In a welding fume collector, a spark trap outside the end wall drops its hot grit through a slot in that wall. Inside, the grit lands on the cabinet floor and stays there. We want it led on into the hopper.

Datum is the corner where the wall's inner face meets the floor's upper face. The slot is 510 wide and its lower edge is 101 up. The hopper's opening begins 102 from the wall and is 430 wide. The cabinet's side walls are 534 apart, and the corner between the end wall and one side wall is a bend with an inner radius of 3.

The load is a few kilograms of grit at most, some of it still glowing. Once the cabinet is welded up, this spot can be reached only through the door in one side wall, whose opening begins 47 from the end wall and 47 up. One per collector, 40 a year.

Glowing grit rules out anything but metal, and a place that is awkward to clean should have no ledges or screw heads. So the chute is one flat plate with two guides on it, all laser cut from 3 mm S235, welded together and welded in.

The plate is 141 long. It starts right under the slot's edge, with its upper face just below it so that nothing catches, and ends at the edge of the hopper's opening. That makes a drop of 98 over a run of 102, a slope of 44°.

At 534 wide it fills the space between the side walls, so hardly any grit gets behind it. Its two upper corners are cut off by 4 to clear the cabinet's bend. I cut both, so the guides can go on either face.

The hopper's opening is narrower than the chute, so on a plain plate, grit sliding down the outer 52 on each side could settle on the floor there. The slot feeds 40 of that on each side, so about a sixth of the grit could miss the hopper. Two guides turn it in: strips of the same plate, 20 high, welded on edge to the chute's upper face. Their inner faces run from 253 off the middle at the plate's upper edge to 210 at its lower edge. Their upper ends run on in the same line, up to 22 past the plate, and are cut to lie against the end wall. There their outer faces are at most 263 off the middle, which clears the side walls at 267 and the bend, which begins at 264. Along them the grit still slides down at 42°.

CAD program (FreeCAD, mm):

```python
"""Spark chute with its two guides, drawn lying flat. The origin is the middle of its upper edge, not the brief's datum; x runs down the slope, and the underside is z = 0."""

import math
import FreeCAD as App
import Part
from FreeCAD import Vector

CABINET_W = 1060
CABINET_D = 540
CABINET_ZS = (1140, 2380)
CABINET_T = 3
HOPPER_TOP = (860, 440)
DROP_SLOT = (510, 1244, 1300)
CHUTE = (CABINET_W - HOPPER_TOP[0] + 10) / 2 - CABINET_T, DROP_SLOT[1] - CABINET_ZS[0] - 2 * CABINET_T  # its run and its drop
GUIDE_H, GUIDE_YS = 20, (253, 210)  # the guides' height, and how far off the middle their inner faces are at the plate's upper and lower edge


def slab(points, direction):
    return Part.Face(Part.makePolygon([*points, points[0]])).extrude(direction)


length, half, relief = math.hypot(*CHUTE), CABINET_D / 2 - CABINET_T, CABINET_T + 1
inward = GUIDE_YS[1] - GUIDE_YS[0]
reach = math.hypot(length, inward)
at_wall = lambda z: (-z * CHUTE[1] / CHUTE[0] * reach / length, z)  # where a guide's inner face meets the end wall

plate = slab([Vector(x, y, 0) for x, y in [(0, relief - half), (relief, -half), (length, -half), (length, half), (relief, half), (0, half - relief)]], Vector(0, 0, CABINET_T))
guides = []
for way in (-1, 1):  # the guides, each drawn on its inner face
    profile = [at_wall(CABINET_T), (reach, CABINET_T), (reach, CABINET_T + GUIDE_H), at_wall(CABINET_T + GUIDE_H)]
    points = [Vector(u * length / reach, way * (GUIDE_YS[0] + u * inward / reach), z) for u, z in profile]
    outward = Vector(-inward * CABINET_T / reach, way * length * CABINET_T / reach, 0)
    guides.append(slab(points, outward))

result = plate.fuse(guides).removeSplitter()
Part.show(result)
```
